One on each side, these carry a pallet shuttle's deck. Lengths count from the shuttle's middle, heights from its underside with the deck down, depths outward from this part's inner face.

- Deck underside at 161; M5 screws at ±123 and ±430, depth 7.9.
- Two 35 mm rollers at ±444, height 68, lift it by 40 and swing 20 each way lengthwise. Hard tracks over them bear upward at height 97.5, 60 wide, with M6 screws 16 either side at 112.5.
- Fixed guide tongues, 24 square with corners of radius 4, at ±132, height 112.
- Shafts cross at ±240 (28 thick) and ±349 (38 thick), height 92.
- Rail edge at depth 10, up to height 42, its top rounded by 9.8; the shuttle has 5 of play to each side. Wheels from depth 19.5; end sensors from 485, depth 10.5, whose leads, 3.5 thick, cross inward at ±489.5, height 134.
- A fixed sensor looks through at −80, height 100; switches at −40, heights 100 and 50, detect up and down.
- Load 7.4 kN over 800 mm.
- 800 a year.

Two shafts cross the beam's path on each half, so it is a plate on edge with one wide arch over both. Over the arch only 46 to 51 mm of height remains, and that sets the thickness. With the load spread over 800 mm and both rollers swung 20 to one side, the moment 235 from the middle is about 679 N m. On 15.88 × 51.2 mm that gives 98 MPa, before local peaks, against 355 for S355. The thickness also stays inside the wheels at 19.5.

The blank is plate, milled where it needs accuracy or room. Each roller has a slot 36.6 high, and above it a window whose upper edge takes the track's force directly, so the screws do not carry the load. Low down at the ends the plate is thinned to 6.35 mm, which clears the rail's edge by 3.6 with the shuttle centred, and the edge's rounding by about 3 with the shuttle 5 to the side; the tips are thinned over their full height for the end sensors.

Tall windows pass the guide tongues and the sensor over the whole stroke. One more window edge and the beam's lower edge trip the switches.

The model, in FreeCAD:

```python
"""Lift beam. Plate on edge under a shoulder of the deck, with its inner face at x = 0."""

import math

import FreeCAD as App
import Part
from FreeCAD import Vector

T3 = 3.04
T6 = 6.35
T16 = 15.88
TAP_DRILL = {3: 2.5, 4: 3.3, 5: 4.2, 6: 5, 8: 6.8, 10: 8.5}
PITCH = {3: 0.5, 4: 0.7, 5: 0.8, 6: 1, 8: 1.25, 10: 1.5}
DECK_L = 1045
SHOULDER_Z = 164
STRIP_W = 85
DIAMOND = (STRIP_W / 2, DECK_L / 17)
BEAM_T = T16
STRIP_SCREW_YS, STRIP_THREAD = [k * DIAMOND[1] for k in (-7, -2, 2, 7)], 15  # into the beam
AXLE_Y = 349
STROKE = 40
THROW = STROKE / 2
LIFT_Y, LIFT_Z = 444, 88
ROLLER = (15, 35, 19)  # NATR15 track roller
ROLLER_Z = LIFT_Z - THROW
BEAM_L, BEAM_Z, BEAM_ARCH = 980, 46, ((195, 108, 40), (372, 116, 22))  # one arch clears both wheel shafts: y, z and radius of its two corners
KEEPER_Z, REBATE_T, REBATE_Y, REBATE_Z = 42, T6, 476, 56  # round the roller's way the beam is milled thinner, clear of the rail and of the corner sensor
BEAM_SET_BACK, BEAM_STEP_ZS = 5, (76, 86)  # above that way its end clears the sensor's lead
BLOCK_L = 60
BLOCK_LIP = 12
BLOCK_SCREW = (16, 27)
BLOCK_Z = ROLLER_Z + ROLLER[1] / 2
ROLLER_PLAY = 1.6
SLIDE_Y = 132
SLIDE_Z = 112
TONGUE = 24
SLIDE_PLAY = 0.3
RAIL_EYE = (-80, 100)
UP_SWITCH = (-40, 100)
SWITCH_BAND, SWITCH_WAY = 4, 24  # each lift switch sees the beam for so much of its end of the stroke


def slab(xs, ys, zs):
    size = [abs(b - a) for a, b in (xs, ys, zs)]
    return Part.makeBox(*size, Vector(min(xs), min(ys), min(zs)))


def outline(corners):
    """A face at x = 0 through rounded corners (y, z, radius)."""
    points = [Vector(0, y, z) for y, z, radius in corners]
    arcs = []
    for i, (y, z, radius) in enumerate(corners):
        p = points[i]
        back = (points[i - 1] - p).normalize()
        ahead = (points[(i + 1) % len(points)] - p).normalize()
        half = back.getAngle(ahead) / 2
        reach = radius / math.tan(half)
        middle = p + (back + ahead).normalize() * (radius / math.sin(half) - radius)
        arcs.append((p + back * reach, middle, p + ahead * reach))
    edges = []
    for i, arc in enumerate(arcs):
        edges.append(Part.Arc(*arc).toShape())
        edges.append(Part.LineSegment(arc[2], arcs[(i + 1) % len(arcs)][0]).toShape())
    return Part.Face(Part.Wire(edges))


def mirrored(half):
    """The whole of a line that is symmetric about u = 0, from its half at positive u; here u runs along the beam."""
    return [(-u, *rest) for u, *rest in half[::-1]] + list(half)


def window(y, z, width, height, radius):
    """A rounded rectangle, centred on y and standing on z."""
    y1, y2 = y - width / 2, y + width / 2
    return outline([(y1, z, radius), (y2, z, radius), (y2, z + height, radius), (y1, z + height, radius)])


def slot(a, b, d):
    """A slot of width d, with its ends round a and b."""
    along = (b - a).normalize() * (d / 2)
    side = Vector(1, 0, 0).cross(along)
    return Part.Face(Part.Wire([
        Part.LineSegment(a - side, b - side).toShape(),
        Part.Arc(b - side, b + along, b + side).toShape(),
        Part.LineSegment(b + side, a + side).toShape(),
        Part.Arc(a + side, a - along, a - side).toShape(),
    ]))


BLOCK_HOLES = [(y + way * BLOCK_SCREW[0], BLOCK_Z + BLOCK_SCREW[1]) for y in (-LIFT_Y, LIFT_Y) for way in (-1, 1)]


def tapped_hole(d, z, thread, at=(0, 0)):
    """A blind thread down from z, with the tap drill's run-out and point under it."""
    core, deep = TAP_DRILL[d], thread + 3 * PITCH[d]
    down = Vector(0, 0, -1)
    hole = Part.makeCylinder(d / 2, thread, Vector(*at, z), down)
    drill = Part.makeCylinder(core / 2, deep, Vector(*at, z), down)
    point = Part.makeCone(core / 2, 0, 0.3 * core, Vector(*at, z - deep), down)
    return hole.multiFuse([drill, point]).removeSplitter()


top, way_d, (inner, outer) = SHOULDER_Z - T3, ROLLER[1] + ROLLER_PLAY, BEAM_ARCH
end = [(BEAM_L / 2, KEEPER_Z, 4), (BEAM_L / 2, BEAM_STEP_ZS[0], 4), (BEAM_L / 2 - BEAM_SET_BACK, BEAM_STEP_ZS[1], 4), (BEAM_L / 2 - BEAM_SET_BACK, top, 4)]
through = Vector(BEAM_T, 0, 0)
beam = outline(mirrored([(inner[0], BEAM_Z, 6), inner, outer, (outer[0], KEEPER_Z, 4), *end])).extrude(through)

openings = []
for way in (-1, 1):
    # the roller's way, and the window for the track block's lip
    openings.append(slot(Vector(0, way * LIFT_Y - THROW, ROLLER_Z), Vector(0, way * LIFT_Y + THROW, ROLLER_Z), way_d))
    openings.append(window(way * LIFT_Y, BLOCK_Z - way_d / 2, BLOCK_L + 7, BLOCK_LIP + way_d / 2, 3))
    slide_h = TONGUE + STROKE + 2
    openings.append(window(way * SLIDE_Y, SLIDE_Z - THROW - slide_h / 2, TONGUE + 2 * SLIDE_PLAY, slide_h, 5))
openings.append(slot(Vector(0, RAIL_EYE[0], RAIL_EYE[1] - STROKE), Vector(0, *RAIL_EYE), 12))
# this window's lower edge trips the upper switch, and the beam's own the lower one
openings.append(window(UP_SWITCH[0], UP_SWITCH[1] + SWITCH_BAND - STROKE, SWITCH_WAY, STROKE + 8, 8))
for opening in openings:
    beam = beam.cut(opening.extrude(through))
for y, z in BLOCK_HOLES:
    beam = beam.cut(Part.makeCylinder(6 / 2, BEAM_T, Vector(0, y, z), Vector(1, 0, 0)))

for way in (-1, 1):
    beam = beam.cut(slab((REBATE_T, BEAM_T), (way * REBATE_Y, way * BEAM_L), (0, top)))
    beam = beam.cut(slab((REBATE_T, BEAM_T), (way * AXLE_Y, way * BEAM_L), (0, REBATE_Z)))
for y in STRIP_SCREW_YS:
    beam = beam.cut(tapped_hole(5, top, STRIP_THREAD, (BEAM_T / 2, y)))

result = beam.removeSplitter()
Part.show(result)
```
